Close the top of a hydraulic cylinder round its 10 mm rod. Heights are from the gland's inner face, which meets the cylinder's liner.

The cylinder's bore is 30 mm up to 4.5; an M32 × 1 thread runs from 7 to 14, where its 35 mm end face lies. The gland holds a guide bush 10 × 12 × 8, a U-cup 10 × 18 × 5 and, above it, a 5 mm high retainer with M20 × 1 thread. A 27 × 1.5 O-ring with a 1 mm back-up ring seals the bore.

The gland is also the rod's end stop. A 16 mm steel collar lands on it with 8.6 kN at each step. A soft ring, 16 to 21.5 mm across and 4 thick, must be met first and stand 0.8 proud. Oil reaches 270 bar. The rod's nut comes down to 23. We make 4,000 dampers a year.

Guide, seals and threads must all run true to the rod, so the gland is turned from 7075-T6.

The bush starts 1 mm above the inner face, behind a lip. The U-cup sits above it in an 18 mm seat, 6 mm deep, and the M20 × 1 thread for the retainer ends at the top face, at 20 mm. That leaves 3 mm to the rod's nut.

The collar lands on the face inside the bumper groove, 11.6 to 16 mm across. On 95 mm², 8.6 kN presses with 90 MPa. The groove is 3.2 mm deep, so the soft ring stands 0.8 proud, and at 24 mm across it leaves room for the rubber to bulge.

At 270 bar the oil lifts the gland with 27 × π × (15² - 5²) = 17 kN. The 5.5 mm of M32 × 1 thread takes this at about 65 MPa in shear. The outer groove is 3 mm wide, for O-ring and back-up ring. A 35 mm flange seats on the cylinder; two flats, 32 mm apart, take a spanner.

CAD program (CadQuery, mm):

```python
"""Gland. Its inner face, from which the brief's heights run, lies at z = 108; z runs outward along the rod."""

import math
import cadquery as cq

SIDES = (-1, 1)
groove = lambda r, root, z, width: [(r, z), (root, z), (root, z + width), (r, z + width)]
JACKET_R = 15
BODY_R = 17.5
BODY_TOP = 122
SLEEVE_FOOT = 49
SLEEVE_TOP = 108
SEAL_TOP = 123
GLAND_TOP = 128
SEAL_R = 9
SEAL_FLOOR = SEAL_TOP - 6
RETAINER_Z = SEAL_TOP + 1.5
JACKET_GROOVE_R, JACKET_GROOVE_W, JACKET_RINGS, BACKUP_T = 13.8, 2, (SLEEVE_FOOT + 1, SLEEVE_TOP + 0.8), 1
GLAND_THREAD = 32
RETAINER_THREAD = 20
LAND_R = JACKET_R - 0.03
GLAND = [(5.2, SLEEVE_TOP, 0.6), (LAND_R, SLEEVE_TOP, 0.3), *groove(LAND_R, JACKET_GROOVE_R, JACKET_RINGS[1], JACKET_GROOVE_W + BACKUP_T), (LAND_R, 115),
         (GLAND_THREAD / 2, 115, 0.6), (GLAND_THREAD / 2, 120.5), (15.3, 120.5), (15.3, BODY_TOP),
         (BODY_R, BODY_TOP), (BODY_R, GLAND_TOP, 1), (RETAINER_THREAD / 2, GLAND_TOP), (RETAINER_THREAD / 2, RETAINER_Z), (RETAINER_THREAD / 2 + 0.2, RETAINER_Z), (RETAINER_THREAD / 2 + 0.2, SEAL_TOP),
         (SEAL_R, SEAL_TOP, 0.25), (SEAL_R, SEAL_FLOOR), (6, SEAL_FLOOR, 0.3), (6, 109), (5.2, 109)]
GLAND_FLATS = 32
COLLAR_R = 8
BUMPER_GROOVE_W = 4
BUMPER_GROOVE_H = 3.2


def corners(profile):
    """A turned piece's profile, anticlockwise: (radius, z) or (radius, z, chamfer). Gives (radius, z)."""
    out = []
    for k, (r, z, *more) in enumerate(profile):
        if more:
            for r1, z1, *_ in (profile[k - 1], profile[(k + 1) % len(profile)]):
                share = more[0] / math.hypot(r1 - r, z1 - z)
                out.append((r + (r1 - r) * share, z + (z1 - z) * share))
        else:
            out.append((r, z))
    return out


flats = (
    cq.Workplane("XY", origin=(0, 0, BODY_TOP + 1))
    .pushPoints([(s * (GLAND_FLATS / 2 + 5), 0) for s in SIDES])
    .box(10, 30, 10, centered=(True, True, False))
)
bumper_groove = (
    cq.Workplane("XY", origin=(0, 0, SLEEVE_TOP))
    .circle(COLLAR_R + BUMPER_GROOVE_W)
    .circle(COLLAR_R)
    .extrude(BUMPER_GROOVE_H)
)
gland = (
    cq.Workplane("XZ")
    .polyline(corners(GLAND))
    .close()
    .revolve(360, (0, 0, 0), (0, 1, 0))
    .cut(flats)
    .cut(bumper_groove)
)

result = gland
```
